On the front of a quadcopter's deck, a 150 g action camera must ride out vibration and crashes, pulling with up to 12 N in hard turns. Taking the deck's surface and the middle of a 32 mm square of M3 screws as datum (y aft), each screw has a 5.7 mm head and runs in a metal sleeve 4.5 mm across and 2 mm long, and a battery socket's holder begins at y = 20.1 mm. The camera's foot has two 3 mm fingers, 3 mm apart and rounded at 7.5 mm, on an M5 bolt with an 8 mm nut, and must tilt; 2,000 mounts a year.

A soft mount damps vibration and gives in a crash, so this is TPU, injection moulded with draft on the prongs.

The 2.5 mm base has an eye round each screw and ends at y = 19.6 mm, just clear of the socket's holder. Its 4.4 mm holes grip the sleeves. As these are 2 mm long, the heads squeeze the rubber by 0.5 mm and then stop on metal, so the screws stay tight.

Three prongs hold the two fingers in gaps of about 3.3 mm at the bolt. The bolt sits low, 8.8 mm above the deck, to keep the lever short. Round gap floors of 7.6 mm radius let the fingers tilt and leave 1.2 mm of base beneath them. The outer prongs are about 4.2 mm thick, with bosses round the bolt. One has a hexagonal pocket, 2.5 mm deep, that keeps the nut from turning. A raised pad stiffens the base round the prongs' feet.

CAD program (build123d, mm):

```python
"""Action mount."""

import math
from build123d import *

END_POST_X = 16
LIMITER_HOLE = 4.4
DRAFT = 0.6
EYE_R = 3.6
MOUNT_PITCH, MOUNT_T, MOUNT_WAIST, MOUNT_NOTCH, MOUNT_EAR_L = 2 * END_POST_X, 2.5, (14, 4), 7, 7
MOUNT_PAD, MOUNT_PAD_Y, MOUNT_PAD_H, MOUNT_PAD_WAIST, MOUNT_PAD_BOW = (24, 28), 1, 2, 9.6, 40
PRONG_Y, PRONG_Z, PRONG_R, PRONG_FOOT, PRONGS_W = 4, 8.8, 7.2, 19, 18
FINGER_T, FINGER_GAP, FINGER_R, BOLT_HOLE, BOLT_BOSS_D, BOLT_BOSS_H = 3, 3.2, 7.6, 5.2, 10.5, 0.7
FACING_R, FACING_SPAN, FACING_Z, FACING_CORNER, FACING_H = 6.5, 13, 5, 2, 0.35  # a three-cornered pad on each outer prong
BOLT_NUT_AF, BOLT_NUT_H = 8, 2.5  # pocket for the bolt's M5 nut
UP = (Align.CENTER, Align.CENTER, Align.MIN)
SIDES = (1, -1)
CORNERS = {"front left": (1, -1), "front right": (-1, -1), "rear right": (-1, 1), "rear left": (1, 1)}


def polar(radius, angle):
    return radius * math.cos(math.radians(angle)), radius * math.sin(math.radians(angle))


def square(pitch, y=0):
    """The four holes of a square pattern about (0, y)."""
    return [(sx * pitch / 2, y + sy * pitch / 2) for sx, sy in CORNERS.values()]


def upward(sketch):
    face = sketch.face()
    return face if face.normal_at().Z > 0 else -face


def lobe(start, start_r, end, end_r):
    """Two circles and the straight flanks that touch both."""
    way = math.degrees(math.atan2(end[1] - start[1], end[0] - start[0]))
    flank = math.degrees(math.acos((start_r - end_r) / math.dist(start, end)))
    rim = lambda centre, r, angle: Vector(centre) + Vector(polar(r, way + angle))
    with BuildSketch(mode=Mode.PRIVATE) as shape:
        with BuildLine():
            ThreePointArc(rim(end, end_r, -flank), rim(end, end_r, 0), rim(end, end_r, flank))
            Line(rim(end, end_r, flank), rim(start, start_r, flank))
            ThreePointArc(rim(start, start_r, flank), rim(start, start_r, 180), rim(start, start_r, -flank))
            Line(rim(start, start_r, -flank), rim(end, end_r, -flank))
        make_face()
    return upward(shape.sketch)


def scalloped(radius, stations):
    """An outline, anticlockwise, of round eyes (centre, through): a hollow arc runs from each eye through a point to the next, tangent to both."""
    def scallop(a, through, b):
        middle, out = (a + b) / 2, Vector(b.Y - a.Y, a.X - b.X).normalized()
        near, far = 0, 5000
        for _ in range(60):
            centre = middle + out * (near + far) / 2
            near, far = ((near + far) / 2, far) if (centre - a).length - radius > (centre - through).length else (near, (near + far) / 2)
        return a + (centre - a).normalized() * radius, through, b + (centre - b).normalized() * radius

    arcs = [scallop(Vector(a), Vector(through), Vector(b)) for (a, through), (b, _) in zip(stations, stations[1:] + stations[:1])]
    with BuildSketch(mode=Mode.PRIVATE) as shape:
        with BuildLine():
            for arc, following in zip(arcs, arcs[1:] + arcs[:1]):
                hollow = ThreePointArc(*arc)
                TangentArc(arc[2], following[0], tangent=hollow % 1)
        make_face()
    return upward(shape.sketch)


def mount_cross_hole():
    """What the two side cores form in the action-camera mount: the bolt's hole and the nut's pocket."""
    with BuildPart(mode=Mode.PRIVATE) as cores:
        with Locations(Plane.YZ), Locations((PRONG_Y, PRONG_Z)):
            Cylinder(BOLT_HOLE / 2, 4 * MOUNT_PITCH)
        with BuildSketch(Plane.YZ.offset(-PRONGS_W / 2 - BOLT_BOSS_H + BOLT_NUT_H)), Locations((PRONG_Y, PRONG_Z)):
            RegularPolygon(BOLT_NUT_AF / 2, 6, major_radius=False)
        extrude(amount=-MOUNT_PITCH)
    return cores.part


cross_hole = True

eyes, slope = square(MOUNT_PITCH), math.tan(math.radians(DRAFT))
front_left, front_right, rear_right, rear_left = eyes
top, foot = PRONG_Z + PRONG_R, MOUNT_T + MOUNT_PAD_H
with BuildPart() as prongs:
    with BuildSketch(Plane.YZ):
        add(lobe((PRONG_Y, 0), PRONG_FOOT / 2 + 0.6, (PRONG_Y, PRONG_Z), PRONG_R))
        with Locations((PRONG_Y, MOUNT_T)):
            Rectangle(2 * PRONG_FOOT, 2 * top, align=(Align.CENTER, Align.MIN), mode=Mode.INTERSECT)
    extrude(amount=PRONGS_W / 2, both=True)
    with BuildSketch(Plane.XZ):
        Trapezoid(PRONGS_W, top + 1, 90 - DRAFT, align=(Align.CENTER, Align.MIN))
    extrude(amount=MOUNT_PITCH, both=True, mode=Mode.INTERSECT)
    with BuildSketch(Plane.YZ):
        for side in SIDES:
            add(lobe((PRONG_Y, PRONG_Z), FACING_R, (PRONG_Y + side * FACING_SPAN / 2, FACING_Z), FACING_CORNER))
        with Locations((PRONG_Y, FACING_Z)):
            SlotCenterToCenter(FACING_SPAN, 2 * FACING_CORNER)
    extrude(amount=PRONGS_W / 2 + FACING_H, both=True)
    with Locations(Plane.YZ), Locations((PRONG_Y, PRONG_Z)):
        Cylinder(BOLT_BOSS_D / 2, PRONGS_W + 2 * BOLT_BOSS_H)
with BuildPart() as gaps:
    with BuildSketch(Plane.YZ):
        with Locations((PRONG_Y, PRONG_Z)):
            Circle(FINGER_R)
        with Locations((PRONG_Y, foot)):
            Rectangle(2 * PRONG_FOOT, top, align=(Align.CENTER, Align.MIN))
    extrude(amount=PRONGS_W / 2, both=True)
    with BuildSketch(Plane.XZ), GridLocations(FINGER_T + FINGER_GAP, 0, 2, 1):
        half, flare = FINGER_GAP / 2 - slope * PRONG_Z / 2, slope * 2 * top
        Polygon((-half, 0), (half, 0), (half + flare, 2 * top), (-half - flare, 2 * top), align=None)
    extrude(amount=MOUNT_PITCH, both=True, mode=Mode.INTERSECT)
with BuildPart() as mount:
    ear_left, ear_right = [(x, y + MOUNT_EAR_L) for x, y in (front_left, front_right)]
    extrude(scalloped(EYE_R, [(front_left, (END_POST_X + EYE_R - 0.1, front_left[1] + MOUNT_EAR_L / 2)), (ear_left, MOUNT_WAIST), (rear_left, (0, MOUNT_PITCH / 2 + EYE_R - 0.8)),
                              (rear_right, (-MOUNT_WAIST[0], MOUNT_WAIST[1])), (ear_right, (0.1 - END_POST_X - EYE_R, front_left[1] + MOUNT_EAR_L / 2)),
                              (front_right, (0, MOUNT_NOTCH - MOUNT_PITCH / 2))]), MOUNT_T)
    with BuildSketch(Plane.XY.offset(MOUNT_T)), Locations((0, MOUNT_PAD_Y)):
        RectangleRounded(*MOUNT_PAD, 3)
    pad = extrude(amount=MOUNT_PAD_H, taper=45, mode=Mode.PRIVATE)
    with Locations(*[(side * (MOUNT_PAD_WAIST + MOUNT_PAD_BOW), PRONG_Y, MOUNT_T) for side in SIDES]):
        pad -= Cone(MOUNT_PAD_BOW, MOUNT_PAD_BOW + MOUNT_PAD_H, MOUNT_PAD_H, align=UP, mode=Mode.PRIVATE)
    add(pad & extrude(mount.faces().sort_by(Axis.Z)[-1], MOUNT_PAD_H, mode=Mode.PRIVATE))
    add(prongs.part)
    add(gaps.part, mode=Mode.SUBTRACT)
    with Locations(*eyes):
        Hole(LIMITER_HOLE / 2)
    if cross_hole:
        add(mount_cross_hole(), mode=Mode.SUBTRACT)

result = mount.part
```
